The lid is the load deck of a small driverless vehicle, and comes off for the battery. Datum: deck centre; y forward, mm.

- Body shell: opening 389 x 617, long sides straight, ends bowed at R328.5, corners R48.5. The top should end flush with the shell's edge, 3 above the frame.
- Frame below: a rim 20 wide, and two lengthwise strips 33 wide at x ±105. M3 threads at (±186, ±74), (±186, ±219), (±171, ±250), (±65, ±293) and (±66, −254).
- The mast's base plate stays in place: 108 wide with R4 corners, from y −247 to the rear edge.
- An aerial with an M6 stem stands at (0, 291).
- Load: 50 kg, at worst on one small foot; boxes are slid across.
- 200 a year.

Boxes slide over this surface, so no screw may stand up from it. All eighteen M3 screws are countersunk, and the sheet is 3 mm thick to end flush with the shell. The countersinks are about 1.7 mm deep, which leaves a full edge under each head.

The thickness also carries the load. Between the two strips 177 mm are unsupported. If 490 N stand in the middle and a strip as wide as the span shares them, the stress is about 82 MPa and the sag about 0.7 mm. That stress is the strip's mean: right under a small foot, say 20 mm across, it peaks at about 107 MPa, still less than half of S235's yield of 235 MPa.

I cut it by laser from S235, which follows the bowed ends without a tool. It keeps 0.5 mm from the shell all round. A notch 109 mm wide, open to the rear, leaves the same gap round the mast's plate, so the lid comes off while the mast stands. The aerial has a 6.5 mm hole. Powder coating finishes it.

The part in OpenSCAD (millimetres):

```openscad
// Lid.

$fn = 96;

SKIN = 1.5;
SHEET = 2;
STOUT = 3;
CLEAR = 3.4;  // clearance hole for M3, ISO 273
SINK = 2.24;  // countersink across, in screw diameters, ISO 10642
HALF_W = 196;
HALF_L = 310;
END_R = 330;
CORNER_R = 50;
LAND = 3;  // a straight between corner and bow
END_ANGLE = asin((HALF_W - CORNER_R) / norm([END_R - CORNER_R, LAND])) - atan2(LAND, END_R - CORNER_R);
LID_GAP = 0.5;
SIDES = [1, -1];  // right, left
LID_SCREWS = [
    for (p = [[186, 74], [186, 219], [171, 250], [65, 293]], sx = SIDES, sy = SIDES) [sx * p.x, sy * p.y],
    [-66, -254],
    [66, -254]
];
AERIAL_Y = 291;
AERIAL_HOLE = 6.5;
MAST_Y = -264;
MAST_D = 22;
MAST_FRONT = MAST_Y + MAST_D / 2;
FOOT_W = 100;
FOOT_D = 47;
FOOT_FRONT = MAST_FRONT + SHEET;
FOOT_MARGIN = 4;  // of the plate under the foot
eps = 0.01;

function arc(centre, r, from, to, steps) =
    [for (i = [0:steps]) let (a = from + (to - from) * i / steps) centre + r * [cos(a), sin(a)]];

// The body seen from above: straight sides, round corners, bowed ends.
module plan(inset = 0) {
    out = [sin(END_ANGLE), cos(END_ANGLE)];
    along = [cos(END_ANGLE), -sin(END_ANGLE)];
    bow = [0, HALF_L - END_R];
    corner = bow + out * (END_R - CORNER_R) + along * LAND;
    hull()
        for (sx = SIDES, sy = SIDES)
            scale([sx, sy])
                polygon(concat(
                    arc(bow, END_R - inset, 90, 90 - END_ANGLE, 48),
                    arc(corner, CORNER_R - inset, 90 - END_ANGLE, 0, 32)
                ));
}

module round_the_foot(margin) {
    translate([-FOOT_W / 2, FOOT_FRONT - 2 * FOOT_D + 2 * margin])
        offset(r = margin)
            square([FOOT_W, 2 * FOOT_D - 2 * margin]);
}

// A countersunk hole down from z = 0.
module screw_hole(r, sink_r, depth) {
    translate([0, 0, -depth - eps])
        cylinder(h = depth + 2 * eps, r = r);
    translate([0, 0, -sink_r])
        cylinder(h = sink_r + eps, r1 = 0, r2 = sink_r + eps);
}

difference() {
    linear_extrude(STOUT)
        difference() {
            plan(SKIN + LID_GAP);
            round_the_foot(FOOT_MARGIN + LID_GAP);
            translate([0, AERIAL_Y])
                circle(d = AERIAL_HOLE);
        }
    for (p = LID_SCREWS)
        translate([p.x, p.y, STOUT])
            screw_hole(CLEAR / 2, SINK * 3 / 2, STOUT);
}
```
